A rover's front right wheel hangs below a high cross beam, so that the belly clears rubble. Design the plate between them; 20 are needed a year. Datum: the wheel axis, y to the rear, z up, and the beam's end face.

- Beam end: y -32 to -12, with its top at z = 60 and its lowest edge at 21.5. M4 threads at (y, z) = (-22, 54), (-26, 41) and (-17.5, 28.5).
- Wheel foot: 68 mm across, its face 8 mm outboard of the beam's end, a spigot 25 mm across and 2 mm high, and four M4 threads on a 32 mm square.
- The wheel's flat plug, 17 x 11 mm, stands up to 5.9 mm inboard of the foot's face. Its 2.8 mm lead leaves upward and must reach a channel in the beam's rear face at z = 42.
- The wheel turns 2 mm outboard of the foot's face.
- Nothing may hang below z = -30.
- Load: 300 N fore or aft at the tread, 65 mm below the axis and 41.5 mm outboard of the foot's face.

Two bolted faces 8 mm apart call for a flat plate, so I mill it from 6061 in two set-ups and coat it, with the seat and the areas under the beam and the foot masked: a coat in the seat would keep the spigot out. It is 64 mm wide and ends at z = -25, just below the lower foot screws.

The outer face has a 25 mm seat, 6 mm deep. The spigot takes the first 2 mm and the plug lies behind it, kept home by the seat's floor. A groove 6 mm wide and deep carries the lead up, turns at a 12 mm radius and ends in a slot through to the beam. The lead therefore never meets the tyre. Beam screws are sunk from outside for the same reason; foot screws go in from inside. The lowest beam screw lies half under the foot, so it goes in before the wheel. Its 4 mm head would fill a 4 mm counterbore with nothing to spare, and a slightly shallow cut would tip the foot. The beam screws' counterbores are therefore 4.5 mm deep, which leaves 3.5 mm of plate under the heads.

A pocket behind the groove saves metal and leaves 2 mm. The full-thickness strip ahead of the groove, 29 x 8 mm, carries the load. Just under the beam, 300 N x 86.5 mm = 26 N m bends it to 23 MPa, and the wheel's offset twists it to about 27 MPa. Both are low for 6061.

The model, in CadQuery:

```python
"""Front right drop plate."""

import cadquery as cq

CLEARANCE = {2.5: 2.9, 3: 3.4, 4: 4.5}
LEAD_IN = 0.5
SPIGOT_D = 25
FOOT_SQUARE = 32
PLATE_T = 8
PLATE_HALF = 32
PLATE_DROP = 25
PLATE_GROOVE = (6, 6)  # lead groove: width, depth
PLATE_BEND = 12  # of the groove
PLATE_POCKET = ((5.5, 29), (21.5, 57))  # behind the tyre
BEAM_TOP = 60
FRONT_BEAM_Y = (-PLATE_HALF, -12)
CHANNEL_Z = 42  # lead channel in the beams
FRONT_BEAM_SCREWS = [(-22, 54), (-26, 41), (-17.5, 28.5)]
HEAD_D = 7.5


def rounded(plane, u, v, radius, depth):
    """A block with rounded corners, from u[0] to u[1] and v[0] to v[1]."""
    return (
        plane.moveTo(sum(u) / 2, sum(v) / 2)
        .rect(u[1] - u[0], v[1] - v[0])
        .extrude(depth)
        .edges("|X")
        .fillet(radius)
    )


# x = 0 is the inner face
inner = cq.Workplane("YZ")
outer = cq.Workplane("YZ", origin=(-PLATE_T, 0, 0))
width, depth = PLATE_GROOVE
slot = (-2, FRONT_BEAM_Y[1] - 5)

plate = (
    outer.moveTo(0, (BEAM_TOP - PLATE_DROP) / 2)
    .rect(2 * PLATE_HALF, BEAM_TOP + PLATE_DROP)
    .extrude(PLATE_T)
    .edges("|X and <Y and >Z").fillet(1.5)
    .edges("|X and <Y and <Z").fillet(4)
    .edges("|X and >Y and <Z").fillet(10)
    .edges("|X and >Y and >Z").fillet(4)
)

# Spigot seat with its lead-in
plate = plate.cut(outer.circle(SPIGOT_D / 2).extrude(depth))
plate = (
    plate.faces("<X")
    .edges("%CIRCLE")
    .edges(cq.selectors.RadiusNthSelector(-1))
    .chamfer(LEAD_IN)
)

# The wheel's lead climbs a groove and goes through a slot to the beam.
bend_out = PLATE_BEND + width / 2
bend_in = PLATE_BEND - width / 2
groove = (
    outer.moveTo(width / 2, 0)
    .lineTo(width / 2, CHANNEL_Z - PLATE_BEND)
    .tangentArcPoint((-bend_out, bend_out))
    .lineTo(slot[1], CHANNEL_Z + width / 2)
    .tangentArcPoint((0, -width))
    .lineTo(-PLATE_BEND, CHANNEL_Z - width / 2)
    .tangentArcPoint((bend_in, -bend_in))
    .lineTo(-width / 2, 0)
    .close()
    .extrude(depth)
)
plate = (
    plate.cut(groove)
    .cut(rounded(outer, PLATE_POCKET[0], PLATE_POCKET[1], 6.5, depth))
    .cut(rounded(outer, (slot[1] - width / 2, slot[0]), (CHANNEL_Z - 7, CHANNEL_Z + 4), 3, PLATE_T))
)

# For M4 cap screws, whose heads are 4 high.
plate = (
    plate.copyWorkplane(inner)
    .rarray(FOOT_SQUARE, FOOT_SQUARE, 2, 2)
    .cboreHole(CLEARANCE[4], HEAD_D, 4)
)
beam_screws = outer.pushPoints(FRONT_BEAM_SCREWS).circle(CLEARANCE[4] / 2).extrude(PLATE_T)
# the lowest head lies half under the foot, and must stay clear of it
beam_heads = outer.pushPoints(FRONT_BEAM_SCREWS).circle(HEAD_D / 2).extrude(4.5)
plate = plate.cut(beam_screws).cut(beam_heads)

result = plate
```
